Until a fibre plug is used, its polished tip must stay free of dust and touch nothing, under a cover that fingers can pull off and put back. The 1.249 mm ceramic ferrule stands 1.8 mm out of the plug's nose and runs back inside a bore that narrows from 3.1 to 3.04 mm, down to a flat metal shoulder, 2.0 mm across, at 3.15 mm behind the nose; the cover may stand up to 10 mm ahead of the nose, and 2,000,000 are needed each year.

Only the ferrule's side may be touched, so the cap grips there. It is a TPE moulding with a 1.05 mm band, 0.2 mm smaller than the ferrule, and soft enough to stretch over it. A mouth of 1.45 mm leads the ferrule in.

The cap's open end seats on the metal shoulder. That fixes its depth and keeps the closed floor 1.1 mm ahead of the polished face. The stem is 2.7 mm at that end and clears the plug's bore by about 0.17 mm all round.

A 3.3 mm head, 1.6 mm long, gives fingers an edge to pull. It starts 2.2 mm ahead of the nose, so a nail fits behind it. The mould parts under the head, and the short blind bore has no undercut.

CAD program (FreeCAD, mm):

```python
"""Dust cap. Drawn unstretched: a band grips the ferrule's side. The mouth seats on the metal shoulder, which keeps the floor off the polished face.

The origin is the centre of the head's front, 3.8 mm ahead of the plug's nose, and x runs toward the plug. CATCH_X, TIP_X and BARREL_X (the shoulder) count from the nose instead.
"""

from math import radians, tan
import FreeCAD as App
import Part
from FreeCAD import Vector

DRAFT = 0.5
CORE_TAPER = 0.1
SLOPE = tan(radians(DRAFT))
CATCH_X = 8.6
FERRULE_OUT = 4.95
TIP_X = CATCH_X - 10.4
BARREL_X = TIP_X + FERRULE_OUT
EDGE_R = 0.3
CAP_D, CAP_HEAD_D, CAP_HEAD_L, CAP_OUT = 2.7, 3.3, 1.6, 3.8
CAP_BORE_D, CAP_MOUTH_D, CAP_FLOOR, CAP_GRIP_L, CAP_LEAD_L = 1.05, 1.45, 0.9, 2.4, 0.8
CAP_L = CAP_OUT + BARREL_X


def turned(*points):
    """A solid of revolution about x, from its half section of (x, diameter) points."""
    section = [Vector(x, d / 2, 0) for x, d in points]
    face = Part.Face(Part.makePolygon(section + section[:1]))
    return face.revolve(Vector(0, 0, 0), Vector(1, 0, 0), 360)


stem_root, band = CAP_D + 2 * SLOPE * (CAP_L - CAP_HEAD_L), CAP_FLOOR + CAP_GRIP_L
cap = turned((0, 0), (CAP_FLOOR, 0), (CAP_FLOOR, CAP_BORE_D), (band, CAP_BORE_D), (band + CAP_LEAD_L, CAP_MOUTH_D - CORE_TAPER), (CAP_L, CAP_MOUTH_D), (CAP_L, CAP_D),
             (CAP_HEAD_L, stem_root), (CAP_HEAD_L, CAP_HEAD_D), (0, CAP_HEAD_D - 2 * SLOPE * CAP_HEAD_L))
front = min(cap.Faces, key=lambda f: f.CenterOfMass.x)
cap = cap.makeFillet(EDGE_R, front.Edges)

result = cap
Part.show(result)
```
